The base of a nitrile suction cup is too soft to be screwed to anything. This part lies inside it and gives the screws something firm to pull on. The rubber is moulded and cured around it.

- Rubber base: 60.7 mm across at the part's front face, widening to 63 mm behind it; it must enclose the part's rim.
- Backing plate: bears on the rear face within 34 mm diameter, where the metal stays bare of rubber. Its 15 mm hub passes through the middle and is centred there.
- Screws: four M4 x 8 on a 25 mm circle, heads 7.6 mm across on the front face. At least 6 mm of each must reach into the backing plate.
- Load: 300 N pull from the rubber, away from the plate.
- The rubber must not tear loose, even if its bond fails in places.
- 2,000 a year, with no press tool.

A flat ring can be laser-cut from sheet with every hole in one go, so no press tool is needed. Aluminium sheet of 1.5 mm leaves 6.5 mm of each screw for the plate.

The ring is 52 mm across, which leaves at least 4.3 mm of rubber around the rim. The 15.3 mm bore centres the plate's hub with 0.15 mm to spare on each side, and the screw holes are 4.5 mm.

Grip on the rubber comes in two ways. After tumbling, the ring is coated with the agent that bonds the rubber as it cures. Eight 7 mm holes on a 41 mm circle also let rubber flow through and join front to back. Their combined area is 308 mm², so if the bond failed, 300 N would load those plugs with only about 1 MPa. The holes begin at 34 mm diameter, just where the bare seat for the backing plate ends.

The part in CadQuery (millimetres):

```python
"""Insert ring."""

import cadquery as cq

RING_D = 52
RING_BORE = 15.3
RING_T = 1.5
KEY_HOLES, KEY_HOLE_D, KEY_PCD = 8, 7, 41  # the rubber flows through these
SCREWS = 4
SCREW_PCD = 25
SCREW_HOLE = 4.5


ring = (
    cq.Workplane("XY")
    .circle(RING_D / 2)
    .polarArray(KEY_PCD / 2, 0, 360, KEY_HOLES)
    .circle(KEY_HOLE_D / 2)
    .extrude(RING_T)
    .faces(">Z")
    .workplane(origin=(0, 0, RING_T))
    .hole(RING_BORE)
    .polarArray(SCREW_PCD / 2, 0, 360, SCREWS)
    .hole(SCREW_HOLE)
)

result = ring
```
